This part closes three wells on top of a water manifold and joins them to the storage tank's tube. Datum: the wells' common top face, z = 0, with x = 0 at the check valve.

- Shut-off well at x = -45: 40 mm bore. A diaphragm's 32 mm rim bead seals against your part. When the valve is open, the diaphragm's top must stop at z = -1.3 with water free to reach it.
- Check well at x = 0 and transfer well at x = 22: seal bores 12.7 mm and 4.2 deep, lead-ins 1.5 deep, for 9 x 2 O-rings; below them 9.6 mm bores. The check poppet must stop against your part at z = -11, and its 5 mm spring at z = -7.
- Bosses for 4.2 mm screws: four on a 25.5 mm radius round the shut-off well, at 45 degrees, and two at (11, ±15).
- Tank tube: 9.53 mm, leaving towards +x, held by a collet in a ring that needs a seat 15.8 across and 7.5 deep, over a 9 x 2.5 O-ring.

Cold drinking water at up to 6.9 bar; 50,000 a year.

Three wells and a tube must share one passage, so I run a single bore over all three and let it end in the tank port. Glass-filled polypropylene, injection moulded, is stiff enough to clamp the bead, and the port's retaining ring can be welded into it. One long side core forms port and passage. The passage tapers from the port to 6.5 mm at its closed end and is about 76 mm long, under twelve diameters, to keep the core stiff. Three 4 mm holes drop from it to the wells.

Pressure inside the 32 mm bead lifts the 4 mm plate with 0.69 × π × 16² = 555 N, about 139 N for each of the four screws round it. Four studs end at z = -1.3: they stop the diaphragm and leave water between them. Two nipples reach down to z = -11. A shoulder 1.5 long on each pushes its O-ring past the lead-in, and a pocket in the end takes the spring.

The part in OpenSCAD (millimetres):

```openscad
// Valve cap.

$fn = 96;
eps = 0.01;

DRAFT = 0.6;
PLAY = 0.2;
WELD_LEAD = 1.2;
FLOOR = 28;
WALL = 3;
DECK = FLOOR + WALL;  // top of the manifold's floor, in the manifold's own heights, where the wells' top face is at WELL_TOP

// 3/8" push-in port
PORT_TUBE = 9.53;
PORT_DEPTH = 19;
PORT_SEAT = 15.8;
PORT_SEAT_L = 7.5;
PORT_GLAND = 13.5;
PORT_GLAND_L = 3.2;
PORT_BOSS = 20.5;

COLLET_OUT = 2.5;
BORE = 4;
VALVE_X = -45;
TRANSFER_X = 22;
LEDGE = 38;
GLAND = 2.5;
SPACER_T = 7;
WELL_R = 20;
WELL_WALL = 2.5;
DIAPHRAGM_T = 1.2;
WELL_TOP = LEDGE + 2 * GLAND + SPACER_T;
SCREW_R = 25.5;
BOSS_D = 9;
SCREW_HOLE = 4.6;
CAP_T = 4;
CAP_END = 34;
CAP_TAPER = 1;
PIPE_Z = 6.5;
PIPE_BORE = 6.5;
PIPE_D = 12.5;
TANK_X = 54;
STUD_D = 4.5;
STUD_R = 7;
PIPE_X = VALVE_X + 3;
PIPE_L = 83;

// Four points on a circle about the valve's axis, on the diagonals.
function around_valve(r) = [for (a = [45, 135, 225, 315]) [VALVE_X + r * cos(a), r * sin(a)]];

TAIL_SCREWS = [[TRANSFER_X / 2, -15], [TRANSFER_X / 2, 15]];
WELL_SCREWS = around_valve(SCREW_R);
CAP_WAYS = [[VALVE_X + 9, 0], [0, 0], [TRANSFER_X, 0]];  // shut-off well, check well, transfer well
NIPPLE_D = 9.3;
NIPPLE_L = 11;
CHECK_SEAT = DECK + 1;
POPPET_T = 3;
SPRING_D = 5;
SPRING_L = 8;
THIN_GLAND = 1.7;
LEAD_IN = 0.8;
LEAD_IN_L = 1.5;
NIPPLE_BORE = NIPPLE_D / 2 + THIN_GLAND;
NIPPLES = [[0, 0], [TRANSFER_X, 0]];

function lean(height, angle = DRAFT) = abs(height) * tan(angle);

// A solid of revolution about Z through [radius, height] points.
module turned(points) {
    rotate_extrude() polygon(points);
}

// A drafted boss or core pin, d across at its tip.
module post(d, root, tip) {
    turned([[0, root], [d / 2 + lean(tip - root), root], [d / 2, tip], [0, tip]]);
}

// The room of a lead-in that opens downwards at height z, to a bore of radius r that lies depth away.
module mouth(r, z, depth, widen = LEAD_IN) {
    turned([[0, z - eps], [r + widen, z - eps], [r + widen, z], [r - 0.1, z + depth], [0, z + depth]]);
}

// The outline of a seat for an ultrasonic shear weld, from its mouth at z = 0.
function weld_seat(d, depth) = [
    [d / 2 + 0.4, 0],
    [d / 2, -WELD_LEAD / 2],
    [d / 2 - lean(depth), -depth]
];

// The stepped bore of a push-in port, from its mouth at z = 0 down to the tube's stop.
module port_bore() {
    gland = -PORT_SEAT_L - PORT_GLAND_L;
    stop = COLLET_OUT - PORT_DEPTH;
    seat = weld_seat(PORT_SEAT, PORT_SEAT_L);
    turned(concat(
        [[0, eps], [seat[0][0], eps]],
        seat,
        [
            [PORT_GLAND / 2, -PORT_SEAT_L],
            [PORT_GLAND / 2 - 0.03, gland],
            [PORT_TUBE / 2 + 0.15, gland],
            [PORT_TUBE / 2 + 0.1, stop],
            [0, stop]
        ]
    ));
}

module port_boss(length) {
    neck = PORT_TUBE / 2 + 2.75;
    turned([
        [0, 0],
        [PORT_BOSS / 2, 0],
        [PORT_BOSS / 2 + 0.1, -PORT_SEAT_L - PORT_GLAND_L - 1],
        [neck, -PORT_SEAT_L - PORT_GLAND_L - 3.5],
        [neck, -length],
        [0, -length]
    ]);
}

// A round-topped profile that widens to its foot.
module arch(top_r, top_z, width, foot_z) {
    translate([0, top_z]) circle(top_r);
    polygon([[-top_r, top_z], [-width / 2, foot_z], [width / 2, foot_z], [top_r, top_z]]);
}

// Places a port, mouth outwards, at the tank's end of the pipe.
module at_tank_port() {
    translate([TANK_X, 0, PIPE_Z]) rotate([0, 90, 0]) children();
}

// The passage from the shut-off well, past both nipples, to the tank port.
module cap_core() {
    at_tank_port() {
        port_bore();
        post(PIPE_BORE, 0, PIPE_X + WALL - TANK_X);
    }
}

// The body repeated at each of the points.
module copies(points) {
    for (p = points) translate(p) children();
}

// A round piece of the plate, with its drafted edge.
module disc(r) {
    cylinder(h = CAP_T, r1 = r, r2 = r - lean(CAP_T, CAP_TAPER));
}

module plate() {
    translate([VALVE_X, 0]) disc(WELL_R + WELL_WALL);
    hull() copies([[VALVE_X, 0], [TRANSFER_X, 0]]) disc(CAP_END - TRANSFER_X);
    hull() copies(TAIL_SCREWS) disc(BOSS_D / 2 + 1);
    copies(WELL_SCREWS) disc(BOSS_D / 2 + 1);
}

module pipe() {
    translate([PIPE_X, 0, 0])
        rotate([90, 0, 90])
            linear_extrude(PIPE_L)
                arch(PIPE_D / 2, PIPE_Z, PIPE_D + 0.4, 0);
}

module cap() {
    difference() {
        union() {
            plate();
            pipe();
            at_tank_port() port_boss(TANK_X - CAP_END - 1);

            // studs that stop the open valve
            copies(around_valve(STUD_R)) post(STUD_D, eps, DIAPHRAGM_T - GLAND);

            // nipples; a shoulder pushes each O-ring past its lead-in
            copies(NIPPLES) {
                post(NIPPLE_D - 0.15, eps, -NIPPLE_L);
                post(2 * NIPPLE_BORE - 0.3, eps, -LEAD_IN_L);
            }
        }

        // spring seats in the nipples
        copies(NIPPLES) {
            post(SPRING_D + 2 * PLAY, -NIPPLE_L, CHECK_SEAT + POPPET_T + SPRING_L - WELL_TOP);
            mouth(SPRING_D / 2 + PLAY, -NIPPLE_L, LEAD_IN_L);
        }

        copies(CAP_WAYS) post(BORE, -NIPPLE_L, PIPE_Z);
        cap_core();
        copies(concat(WELL_SCREWS, TAIL_SCREWS)) post(SCREW_HOLE, CAP_T + eps, -eps);
    }
}

cap();
```
